The lifting deck of a pallet shuttle is welded from a front and a rear sheet. This is the rear one. Datum: the deck's centre, x across and y toward the rear, heights from the top of the lift beams.

- Joint with the front sheet at y = 60; end skirt welded on at y = 752.
- Lift beams with 6 mm corner radii under x = ±348 to ±408; M8 screws into them at (±362, 521).
- Load strips on top, x = ±348 to ±470, each fixed by M4 screws at (±456, 521), (±362, 726) and (±456, 726).
- Rail webs at x = ±527.
- Hatch 470 mm wide, reaching to y = 580, hinged at x = −235.5; one hinge, 62 mm long, is at y = 315, with countersunk M4 screws at (−248.5, 295) and (−248.5, 335).
- Two recessed handles, bowls 112 × 62 mm, at (±162, 668), each on four M4 screws 123 × 72 mm apart; an upward-looking sensor at (−41.5, 719), its bracket on countersunk M4 screws at (−62, 705) and (−62, 741).
- Hatch and handles must stay well below the pallet.
- Each strip carries 7.4 kN, possibly through three 100 mm boards.
- 200 a year.

I bend the sheet from 4 mm S235, which welds readily to skirt and ribs. Two raised lands lie on the beams, and the middle is 15 mm lower, so hatch and handles sit below the strips. Slopes 45 mm wide join them, and lips 19 mm deep stiffen the outer edges. At 1,040 mm overall the sheet keeps 7 mm to each rail web.

The strip overhangs the flat top of its beam by 68 mm. With three boards the load is 24.5 N/mm, of which 68/122 acts outside that flat, 34 mm out on average: 464 N mm per mm. A 4 mm sheet then sees 464/2.67 = 174 MPa without help from the strip, under the 235 MPa yield.

The hatch opening runs out through the joint edge, so the seam spans only 284 mm of the width on each side. Openings for handles and sensor are laser-cut before bending. Screw holes are drilled in one jig after welding, so that they still line up with beams and strips.

The model, in CadQuery:

```python
"""Rear deck sheet. x and y run from the deck's centre; the top of the lift beams is at z = 187."""

import cadquery as cq

CLEAR = {3: 3.4, 4: 4.5, 5: 5.5, 6: 6.6, 8: 9, 10: 11, 12: 13}
SINK = 2.24  # ISO 10642: head diameter over thread diameter
DECK_X, DECK_Y, DECK_T, DECK_R = 520, 756, 4, 4
DECK_Z, LAND_Z, LIP_Z, SLOPE_X = 176, 191, 172, (275, 320)
SEAM_Y = 60  # the sheet is longer than the brake, so it is butt welded here and ground flush
DECK_PATH = [(-DECK_X, LIP_Z), (-DECK_X, LAND_Z), (-SLOPE_X[1], LAND_Z), (-SLOPE_X[0], DECK_Z), (SLOPE_X[0], DECK_Z), (SLOPE_X[1], LAND_Z), (DECK_X, LAND_Z), (DECK_X, LIP_Z)]
STRIP_X = 409
STRIP_ROW, STRIP_MID_Y, STRIP_END_Y = 47, 521, 726
BEAM_SCREWS = [(STRIP_X - STRIP_ROW, k * STRIP_MID_Y) for k in (-1, 0, 1)]
STRIP_SCREWS = [(STRIP_X + STRIP_ROW, k * STRIP_MID_Y) for k in (-1, 0, 1)] + [(STRIP_X + a * STRIP_ROW, b * STRIP_END_Y) for a in (-1, 1) for b in (-1, 1)]
HATCH_W, HATCH_L, HATCH_Y, HATCH_GAP, HATCH_END_GAP = 470, 900, 130, 1, 2
HINGE_X = -(HATCH_W + HATCH_GAP) / 2
HINGE_Y = 185
HINGE_L = 62
HINGE_SCREWS = (13, 20)
HINGE_NOTCH = 4.5
HANDLE_X = 162
HANDLE_Y = 668
HANDLE_SCREWS = (123, 72)
BOWL_L = 112
BOWL_W = 62
SLOT_X, SLOT_Y, SLOT_W, SLOT_L = 41.5, -726, 11, 40  # the pallet sensor looks up through this
EYE_W = 13
EYE_BRACKET_X = SLOT_X + EYE_W / 2
EYE_BRACKET_Y = -723
EYE_DECK_SCREWS = (14, 18)


def grid(wide, high, x=0, y=0):
    return [(x + a * wide / 2, y + b * high / 2) for a in (-1, 1) for b in (-1, 1)]


def bent_sheet(path, thick, radius, ys):
    """Bent sheet with its section in the plane XZ: one face follows the path, and the metal lies to its right."""
    points = [cq.Vector(*p) for p in path]
    sides = [(b - a).normalized().cross(cq.Vector(0, 0, 1)) for a, b in zip(points, points[1:])]
    other = [p + (a + b) * (thick / (1 + a.dot(b))) for p, a, b in zip(points, sides[:1] + sides, sides + sides[-1:])]
    outline = [(p.x, p.y) for p in other + points[::-1]]
    body = cq.Workplane("XZ", origin=(0, ys[0], 0)).polyline(outline).close().extrude(ys[0] - ys[1])
    mid_y = (ys[0] + ys[1]) / 2
    for p, q, a, b in zip(points[1:], other[1:], sides, sides[1:]):
        outer, inner = (p, q) if a.cross(b).z < 0 else (q, p)
        for corner, r in ((inner, radius), (outer, radius + thick)):
            body = body.edges(cq.selectors.NearestToPointSelector((corner.x, mid_y, corner.y))).fillet(r)
    return body


END_HANDLES = [(s * HANDLE_X, end * HANDLE_Y) for end in (-1, 1) for s in (-1, 1)]
HINGE_YS = (HATCH_Y - HINGE_Y, HATCH_Y + HINGE_Y)
HANDLE_HOLES = [p for x, y in END_HANDLES for p in grid(*HANDLE_SCREWS, x, y)]
FIXED_LEAF_SCREWS = [(HINGE_X - HINGE_SCREWS[0], y + s * HINGE_SCREWS[1]) for y in HINGE_YS for s in (-1, 1)]
EYE_DECK_HOLES = [(end * (EYE_BRACKET_X + EYE_DECK_SCREWS[0]), end * (EYE_BRACKET_Y + s * EYE_DECK_SCREWS[1])) for end in (1, -1) for s in (-1, 1)]
LAND_TAPS = [(s * x, s * y) for s in (1, -1) for x, y in STRIP_SCREWS]
LAND_HOLES = [(s * x, s * y) for s in (1, -1) for x, y in BEAM_SCREWS]
REAR_SHEET_Y = (SEAM_Y, DECK_Y - DECK_T)


def within(points, ys):
    return [p for p in points if ys[0] < p[1] < ys[1]]


def rounded_opening(points, wide, high, radius):
    return (
        cq.Workplane("XY", origin=(0, 0, DECK_Z))
        .pushPoints(points)
        .rect(wide, high)
        .extrude(-DECK_T)
        .edges("|Z")
        .fillet(radius)
    )


ys = REAR_SHEET_Y

sheet = (
    bent_sheet(DECK_PATH, DECK_T, DECK_R, ys)
    .cut(rounded_opening([(0, HATCH_Y)], HATCH_W + 2 * HATCH_GAP, HATCH_L + 2 * HATCH_END_GAP, 5))
    .cut(rounded_opening(within(END_HANDLES, ys), BOWL_L + 1, BOWL_W + 1, 3))
)

sheet = (
    sheet.copyWorkplane(cq.Workplane("XY", origin=(0, 0, DECK_Z)))
    .pushPoints(within([(HINGE_X, y) for y in HINGE_YS], ys))
    .rect(2 * HINGE_NOTCH, HINGE_L + 2)
    .cutBlind(-DECK_T)
    .pushPoints([(-SLOT_X, -SLOT_Y)])
    .rect(SLOT_W, SLOT_L)
    .cutBlind(-DECK_T)
    .pushPoints(within(HANDLE_HOLES, ys))
    .hole(4)
    .pushPoints(within(FIXED_LEAF_SCREWS + EYE_DECK_HOLES, ys))
    .cskHole(CLEAR[4], SINK * 4, 90)
)

sheet = (
    sheet.copyWorkplane(cq.Workplane("XY", origin=(0, 0, LAND_Z)))
    .pushPoints(within(LAND_TAPS, ys))
    .hole(4)
    .pushPoints(within(LAND_HOLES, ys))
    .hole(CLEAR[8])
)

result = sheet
```
